This part carries the idler pulley of a toothed belt that moves a weeding tool across a robot, and it also sets the belt's tension. It is fixed to the back face of a solid beam, 60 mm high, whose lower edge is 28 mm above the idler's axis. With that axis as datum, the beam has two M5 threads, at 9 mm to one side and 38 mm up, and at 9 mm to the other side and 58 mm up. The idler turns on an M5 screw, and the belt's middle runs under the beam, 13.5 mm in front of its back face. The belt runs level and pulls the idler with up to 170 N, 85 N in each of its two runs at the motor's peak; a fitter needs 4 mm of adjustment along it. Twenty a year are needed, for use outdoors under a roof.

A flat plate that hangs below the beam is enough, with the adjustment cut into it. It is laser-cut from 4 mm 5052 aluminium. The two beam holes are level slots, 5.5 mm wide with 4 mm of travel, so the fitter draws the plate outward, feels the belt and tightens two screws. No separate tensioner is needed.

The belt pulls 48 mm below the middle of the two screws, which makes 170 × 48 = 8.2 N m. The screws sit diagonally, 27 mm apart. With its share of the pull, the lower one holds about 370 N by the friction under its head.

The plate is 36 mm wide where it lies on the beam and narrows to 18 mm just below the idler, where the bending has died away. At the beam's lower edge the stress is only 170 × 28 / (4 × 36² / 6) = 5.5 MPa. The thickness serves against the twist from the belt's offset.

CAD program (FreeCAD, mm):

```python
"""Cross idler plate. Drawn outward in its slots, it tensions the belt."""

import FreeCAD as App
import Part
from FreeCAD import Vector

CLEAR = {3: 3.4, 4: 4.5, 5: 5.5, 6: 6.6, 8: 9}  # clearance holes, ISO 273 medium
PLATE_T = 4
TAKE_UP = 4
Z = Vector(0, 0, 1)


def outline(corners):
    """A face through corners (x, y) or (x, y, radius), its corners still sharp."""
    points = [Vector(c[0], c[1], 0) for c in corners]
    return Part.Face(Part.makePolygon(points + points[:1]))


def plate(corners, thickness, holes):
    """Flat sheet on z = 0; holes is {diameter: centres}."""
    sheet = outline(corners).extrude(Z * thickness)
    for x, y, radius in (c for c in corners if len(c) == 3):
        middle = Vector(x, y, thickness / 2)
        edges = [e for e in sheet.Edges if e.CenterOfMass.distanceToPoint(middle) < 1e-3]
        sheet = sheet.makeFillet(radius, edges)
    for d, centres in holes.items():
        for x, y in centres:
            sheet = sheet.cut(Part.makeCylinder(d / 2, thickness + 2, Vector(x, y, -1)))
    return sheet


def slots(width, play, centres, thickness):
    """Slotted holes along x, to cut from a sheet."""
    r = width / 2
    cutters = []
    for x, y in centres:
        left, right = x - play / 2, x + play / 2
        wire = Part.Wire([
            Part.LineSegment(Vector(left, y - r, 0), Vector(right, y - r, 0)).toShape(),
            Part.Arc(Vector(right, y - r, 0), Vector(right + r, y, 0), Vector(right, y + r, 0)).toShape(),
            Part.LineSegment(Vector(right, y + r, 0), Vector(left, y + r, 0)).toShape(),
            Part.Arc(Vector(left, y + r, 0), Vector(left - r, y, 0), Vector(left, y - r, 0)).toShape(),
        ])
        cutters.append(Part.Face(wire).extrude(Z * thickness))
    return Part.makeCompound(cutters)


Y_PLATE_SCREWS = [(-9, 38), (9, 58)]

sheet = plate([(-9, -10, 4), (9, -10, 4), (18, 28, 4), (18, 67, 4), (-18, 67, 4), (-18, 28, 4)], PLATE_T, {CLEAR[5]: [(0, 0)]})
sheet = sheet.cut(slots(CLEAR[5], TAKE_UP, Y_PLATE_SCREWS, PLATE_T))

result = sheet
Part.show(result)
```
